The body of a double rod air escapement bolts to the machine and holds everything else. Datum: rear face y 0, mid-plane x 0, mounting face z 0 (mm).

- Rods at x ±14.25, z 15.1: 12.45 square on 0.8 strips, y 72.5 to 98.6; 7.94 round behind; stroke 19.05.
- Pistons: 20 bore, stopping at y 32.9 on 18×1.5 pads. Bushings 13.2×6.6 with a 13.6 bead round the middle, ending at y 43; 1.78 cord seals ahead.
- Shuttle 17.8×7.8×12.8 across y 68.5: 265 N rearward.
- Machine: #10 screws at x ±27, y 81.2 and 37.8±1.5; 1/4-20 from below, y 62.1.
- Cover over the rods: 8-32 at x ±27, y 51.1 and 92.6; also x 0, y 86. Its key, 13 across, 7.8 wide and 1.5 deep, enters the centre rib at y 56.3.
- Cap: 8-32 at x ±27, z 15.1±10.3; air holes at x 0, z 23.1 (right rear) and 7.1 (left); 1.7 cord seal.
- Plugs: 3.5 balls, pressed into the flanks at y 29.4, z 7.1 (right) and 23.1 (left).

Each bore's front shares air, up to 10 bar, with the other's rear. Condensation, -25 to +70 °C; 1,000 yearly.

A thousand a year does not pay for a casting die, so the body is milled from 6061-T6 flat bar, then honed and hardcoated against wear and condensation. The coat is masked off where the bearing strips are glued, as their epoxy needs bare metal.

The front half is cut down to a deck 21.4 mm high. Rod channels, shank pockets and shuttle slot are all open from above and share one floor, so plain cutters reach them. Shallow beds and wells in that floor locate the bearing strips.

The rear block is 30.2 mm high, which leaves 5.1 mm above and below each 20 mm bore. The bores end at y 32.9, where the rear mounting slots begin. At their closest, slot and bore are 1.1 mm apart.

Two 3 mm air holes run forward between the bores. A 3.4 mm cross drilling from each flank joins one of them to the front of a bore, and its mouth is reamed for a plug. A groove 1.35 mm deep in the rear face takes the cap's seal, with a slanted bar that separates the two air circuits.

CAD program (CadQuery, mm):

```python
"""Body."""

from math import hypot, radians, tan
import cadquery as cq

NO8 = (4.17, 0.794, 3.45)  # 8-32 UNC
QUARTER = (6.35, 1.27, 5.1)  # 1/4-20 UNC
TAP_DRILL_POINT, DRILL_POINT = 140, 118
MOUTH = 0.2  # countersink beyond a hole or thread
EDGE_BREAK, ROOT_R = 0.2, 0.5  # outer edges, and the roots of step and keyway
LEAD, SHORT_LEAD, LEAD_ANGLE = 0.7, 0.5, 30  # lengths and slope of the lead-ins that seals and bushings pass
LEAD_SLOPE = tan(radians(LEAD_ANGLE))
TAP_DEPTH, TAP_DRILL_DEPTH = 9.5, 12
ROD_PITCH = 28.5
AXIS_Z = 15.1
ROD_X = ROD_PITCH / 2
SIDES = (1, -1)
BODY_L, BODY_W, BODY_H = 98.6, 64.5, 30.2
BLOCK_L = 45.1  # the raised block that holds the cylinders
MOUNT_X, MOUNT_D = 27, 5.5  # for #10 screws, 54 apart
MOUNT_Y = BODY_L - 17.4
SLOT_Y, SLOT_TRAVEL = MOUNT_Y - 43.4, 4.3
TAPPED_MOUNT_Y = MOUNT_Y - 19.1
COVER_SCREW_INSET, RIB_SCREW_Y = 6, 86
COVER_SCREWS = [(s * MOUNT_X, y) for s in SIDES for y in (BLOCK_L + COVER_SCREW_INSET, BODY_L - COVER_SCREW_INSET)] + [(0, RIB_SCREW_Y)]
CAP_SCREW_RISE = 10.3
CAP_SCREWS = [(s * MOUNT_X, t * CAP_SCREW_RISE) for s in SIDES for t in SIDES]
SQUARE = 12.45
LINER_T = 0.8
GUIDE_PLAY = 0.1
BOND = 0.1  # epoxy on bare metal; it cures against a gauge bar, and so takes up the scatter of tape and channel
BED = LINER_T + BOND
GUIDE = SQUARE + GUIDE_PLAY
CHANNEL_W = GUIDE + 2 * BED
LINER_PROUD = 0.4  # of the flat liners over floor and cover
DECK_Z, FLOOR_Z = AXIS_Z + GUIDE / 2, AXIS_Z - GUIDE / 2 - LINER_PROUD
BED_Z = AXIS_Z - GUIDE / 2 - BED
LINER_L = 26.1
LINER_Y, RIB_Y = BODY_L - LINER_L / 2, BODY_L - LINER_L
BED_L, BED_R = 23.1, 2.2  # each flat liner lies in a closed bed
WELL_L, WELL_W, WELL_DEPTH = 11, 4, 2.5  # in the channel's floor: it locates the tab and takes the spare epoxy
WELL_X = (CHANNEL_W - WELL_W) / 2
POCKET_W, POCKET_R, POCKET_Y, POCKET_END = 14.6, 6.35, 46.7, 76
RECESS_Y, RECESS_W, RECESS_DEPTH = 52.3, 7.95, 1.9  # cross keyway in the centre rib
SHUTTLE_W = 7.8
SHUTTLE_PLAY = 0.15
SHUTTLE_SLOT = SHUTTLE_W + SHUTTLE_PLAY
SHUTTLE_Y = RIB_Y - SHUTTLE_SLOT / 2
BORE_D = 20  # honed, H8 when coated
BORE_DEPTH = 32.9
SEAT_D, SEAT_DEPTH = 13.2, 10.1  # H7, for the bushing
GLAND_D, GLAND_W, GLAND_EDGE, SHANK_HOLE = 11, 2.3, 0.3, 8.4  # the rod seal's room, which the bushing shuts
VENT_D, VENT_DEPTH, VENT_X = 4, 0.8, 7.9  # lets the air under the stop pad
BUSH_L = 6.6
LOCK_D, LOCK_W = 13.7, 1.6  # groove in the seat, into which the bead snaps
SEAT_END = BORE_DEPTH + SEAT_DEPTH
LOCK_END = SEAT_END - (BUSH_L - LOCK_W) / 2
WAY_D, WAY_RISE, CROSS_Y = 3, 8, 29.4
CROSS_D, CROSS_PAST = 3.4, 0.5  # reamed H7 for the ball
SEAL_R, SEAL_SLANT = 12.2, 25  # centre line of the cap seal, and the lean of its bar between the bores
SEAL_GROOVE_W = 2.2
SEAL_GROOVE_DEPTH = 1.35  # squeezes the cord by a fifth
SEAL_BAR_X = SEAL_R * tan(radians(SEAL_SLANT))
ON_FLOOR = (True, False, False)
REAR = cq.Plane((0, 0, AXIS_Z), (1, 0, 0), (0, -1, 0))  # the body's rear face, about the height of the rods


def turned(*points):
    """A solid of revolution about Z through (radius, z) points."""
    return cq.Workplane("XZ").polyline(points).close().revolve(360, (0, 0, 0), (0, 1, 0)).val()


def point_length(d, angle=TAP_DRILL_POINT):
    """How far a drill's tip runs ahead of its full diameter."""
    return d / 2 / tan(radians(angle / 2))


def drilled(d, depth, mouth=0):
    """A blind hole from z = 0 downward, with the drill's point."""
    rim = [(d / 2 + mouth, 0), (d / 2, -mouth)] if mouth else [(d / 2, 0)]
    return turned((0, 0), *rim, (d / 2, -depth), (0, -depth - point_length(d, DRILL_POINT)))


def tapped(thread, depth=TAP_DEPTH, drill_depth=TAP_DRILL_DEPTH, point=TAP_DRILL_POINT, mouth=MOUTH):
    """A blind tapped hole from z = 0 downward, countersunk."""
    r, core = thread[0] / 2, thread[2] / 2
    return turned((0, 0), (r + mouth, 0), (r, -mouth), (r, -depth), (core, -depth), (core, -drill_depth), (0, -drill_depth - point_length(2 * core, point)))


def through(d, length, mouth=MOUTH):
    """A through hole from z = 0 downward, countersunk at both ends."""
    r = d / 2
    return turned((0, 0), (r + mouth, 0), (r, -mouth), (r, mouth - length), (r + mouth, -length), (0, -length))


def cylinder_room():
    """Bore, bushing seat with its groove, seal gland and shank hole from z = 0 downward, with their lead-ins."""
    gland_end = SEAT_END + GLAND_W
    return turned(
        (0, 0), (BORE_D / 2 + LEAD * LEAD_SLOPE, 0), (BORE_D / 2, -LEAD), (BORE_D / 2, -BORE_DEPTH),
        (SEAT_D / 2 + SHORT_LEAD * LEAD_SLOPE, -BORE_DEPTH), (SEAT_D / 2, -BORE_DEPTH - SHORT_LEAD),
        (SEAT_D / 2, LOCK_W - LOCK_END), (LOCK_D / 2, LOCK_W - LOCK_END), (LOCK_D / 2, -LOCK_END), (SEAT_D / 2, -LOCK_END), (SEAT_D / 2, -SEAT_END),
        (GLAND_D / 2 + GLAND_EDGE, -SEAT_END), (GLAND_D / 2, -SEAT_END - GLAND_EDGE), (GLAND_D / 2, -gland_end),
        (SHANK_HOLE / 2, -gland_end), (SHANK_HOLE / 2, -POCKET_Y - POCKET_R), (0, -POCKET_Y - POCKET_R))


def flank(side, y, z):
    """A plane on the right (1) or left (-1) flank, its normal pointing outward."""
    return cq.Plane((side * BODY_W / 2, y, z), (0, 1, 0), (side, 0, 0))


def placed(tool, plane, points):
    """Copies of a tool at points of a plane."""
    return cq.Workplane(plane).pushPoints(points).eachpoint(lambda loc: tool.moved(loc), True)


body = (
    cq.Workplane("XY")
    .box(BODY_W, BODY_L, DECK_Z, centered=ON_FLOOR)
    .union(cq.Workplane("XY").box(BODY_W, BLOCK_L, BODY_H, centered=ON_FLOOR))
)
body = body.edges("|X").edges(cq.selectors.NearestToPointSelector((0, BLOCK_L, DECK_Z))).fillet(ROOT_R)
body = body.faces("<Z or >Z or <Y").edges().chamfer(EDGE_BREAK)

# Channels, shank pockets and the shuttle's slot share one floor
floor = cq.Plane((0, 0, FLOOR_Z))
room = DECK_Z - FLOOR_Z
pockets = (
    cq.Workplane(floor)
    .pushPoints([(s * ROD_X, (POCKET_Y + POCKET_END) / 2) for s in SIDES])
    .rect(POCKET_W, POCKET_END - POCKET_Y)
    .extrude(room)
    .edges("|Z")
    .fillet(POCKET_R)
)
channels = (
    cq.Workplane(floor)
    .pushPoints([(s * ROD_X, (SHUTTLE_Y + BODY_L) / 2) for s in SIDES])
    .rect(CHANNEL_W, BODY_L - SHUTTLE_Y)
    .extrude(room)
)
shuttle_slot = cq.Workplane(floor).center(0, SHUTTLE_Y).rect(ROD_PITCH, SHUTTLE_SLOT).extrude(room)
body = body.cut(pockets).cut(channels).cut(shuttle_slot)
recess = (
    cq.Workplane("XY")
    .box(2 * ROD_X, RECESS_W, 2 * RECESS_DEPTH)
    .edges("|X")
    .fillet(ROOT_R)
    .translate((0, RECESS_Y + RECESS_W / 2, DECK_Z))
)
body = body.cut(recess)

# Beds of the lower liners, and wells for the side liners' tabs
beds = (
    cq.Workplane(floor)
    .pushPoints([(s * ROD_X, LINER_Y) for s in SIDES])
    .rect(GUIDE, BED_L)
    .extrude(BED_Z - FLOOR_Z)
    .edges("|Z")
    .fillet(BED_R)
)
wells = (
    cq.Workplane(floor)
    .pushPoints([(s * ROD_X + t * WELL_X, LINER_Y) for s in SIDES for t in SIDES])
    .slot2D(WELL_L, WELL_W, 90)
    .extrude(-WELL_DEPTH)
)
body = body.cut(beds).cut(wells)

# Mounting slots and holes, and the cover's screws
slots = (
    cq.Workplane("XY")
    .pushPoints([(s * MOUNT_X, SLOT_Y) for s in SIDES])
    .slot2D(SLOT_TRAVEL + MOUNT_D, MOUNT_D, 90)
    .extrude(BODY_H)
)
body = body.cut(slots)
deck = cq.Plane((0, 0, DECK_Z))
for y, d in ((MOUNT_Y, MOUNT_D), (TAPPED_MOUNT_Y, QUARTER[0])):
    body = body.cut(placed(through(d, DECK_Z), deck, [(s * MOUNT_X, y) for s in SIDES]))
body = body.cut(placed(tapped(NO8), deck, COVER_SCREWS))

# Rear face: cylinders, cap screws, air ways
body = body.cut(placed(cylinder_room(), REAR, [(s * ROD_X, 0) for s in SIDES]))
body = body.cut(placed(tapped(NO8), REAR, CAP_SCREWS))
body = body.cut(placed(drilled(WAY_D, CROSS_Y), REAR, [(0, s * WAY_RISE) for s in SIDES]))
vents = (
    cq.Workplane(REAR)
    .pushPoints([(s * (ROD_X - VENT_X), 0) for s in SIDES])
    .circle(VENT_D / 2)
    .extrude(-BORE_DEPTH - VENT_DEPTH)
)
body = body.cut(vents)
for s in SIDES:
    cross = drilled(CROSS_D, BODY_W / 2 + CROSS_PAST, MOUTH)
    body = body.cut(placed(cross, flank(s, CROSS_Y, AXIS_Z - s * WAY_RISE), [(0, 0)]))

# The seal's groove runs round both bores; its slanted bar gives each bore one air way
outer, inner = 2 * SEAL_R + SEAL_GROOVE_W, 2 * SEAL_R - SEAL_GROOVE_W
bar = (
    cq.Workplane(REAR)
    .transformed(rotate=(0, 0, SEAL_SLANT))
    .rect(SEAL_GROOVE_W, 2 * hypot(SEAL_BAR_X, SEAL_R))
    .extrude(-SEAL_GROOVE_DEPTH)
)
groove = (
    cq.Workplane(REAR)
    .slot2D(ROD_PITCH + outer, outer)
    .extrude(-SEAL_GROOVE_DEPTH)
    .cut(cq.Workplane(REAR).slot2D(ROD_PITCH + inner, inner).extrude(-SEAL_GROOVE_DEPTH))
    .union(bar)
)
body = body.cut(groove)

result = body
```
